A plate that carries a cart's wheel unit slides sideways under the frame, and four guides per plate must steer it and keep it from dropping when the cart is lifted, with some 40 kg hanging from it. Each guide is fixed by an M12 x 40 screw from below into a thread in the frame's pad, whose face is the datum; under the pad come a 3 mm PTFE strip, up to 0.2 mm thicker, and the 12 mm plate, up to 0.9 mm thicker, which has a slot 18.8 mm wide. The plate must never be clamped, whatever the stock, and 240 guides are needed a year.

The guide has to be screwed tight while the plate stays free, so its own length sets the gap. Strip and plate measure 15 mm, or 16.1 mm at their thickest. I make the shank 16.5 mm long: normally 1.5 mm of play, and never less than 0.4 mm.

The shank is 18 mm in diameter, for a slot of 18.8 mm. Below it, a flange of 34 mm and 6 mm thick laps the plate by 7.6 mm on each side; it carries about 100 N when the cart is lifted.

The bore is 12.5 mm, so the end that meets the pad is a ring of only 104 mm² inside its chamfer. A clamp force of 25 kN gives 240 MPa there. A free-standing ring of S235 would begin to yield there, so I turn the sleeve from C45; the pad's face has solid metal round it and can bear more.

The bore's lower edge has a chamfer of 0.8 mm, which opens it to 14.1 mm. The fillet under the screw's head may be up to 13.7 mm in diameter; a sharp edge of 12.5 mm would foul it, and the head couldn't seat flat. The head, at least 17.2 mm across its face, still bears on 77 mm². That makes 325 MPa, which the C45 can bear there, with the flange's solid metal round it.

The part in CadQuery (millimetres):

```python
"""Float sleeve. Screwed tight to the pad; its flange keeps the plate on when the cart is lifted.
The flange's underside, where the screw's head bears, is z = 0; the pad's face is at z = 22.5."""

import cadquery as cq

DECK_T = 6
DECK_TOP = 445
DECK_UNDER = DECK_TOP - DECK_T
BEAM_H = 100
BEAM_BOTTOM = DECK_UNDER - BEAM_H
PAD_T = 19
BOX_TOP = 266
RING_H = 42
SEAT_DEPTH = 1.5
RING_Z = BOX_TOP - SEAT_DEPTH
PLATE_Z = RING_Z + RING_H - SEAT_DEPTH
PAD_Z = BEAM_BOTTOM - PAD_T
SLEEVE_D = 18
SLEEVE_FLANGE = 34
SLEEVE_HEAD = 6
SLEEVE_LIFT = 1.5
SLEEVE_SINK = 0.8  # the chamfer of the bore's lower edge, which clears the fillet under the screw's head
FIXED_T = PAD_Z - PLATE_Z


def half_section(points):
    """The face that a round piece is revolved from: (radius, z) corners."""
    return cq.Workplane("XZ").polyline(points).close()


r, flange, top = SLEEVE_D / 2, SLEEVE_FLANGE / 2, SLEEVE_HEAD + FIXED_T + SLEEVE_LIFT
sleeve = half_section([
    (6.25 + SLEEVE_SINK, 0),
    (flange, 0),
    (flange, SLEEVE_HEAD - 0.5),
    (flange - 0.5, SLEEVE_HEAD),
    (r, SLEEVE_HEAD),
    (r, top - 0.5),
    (r - 0.5, top),
    (6.25, top),
    (6.25, SLEEVE_SINK),
]).revolve(360, (0, 0, 0), (0, 1, 0))

result = sleeve
```
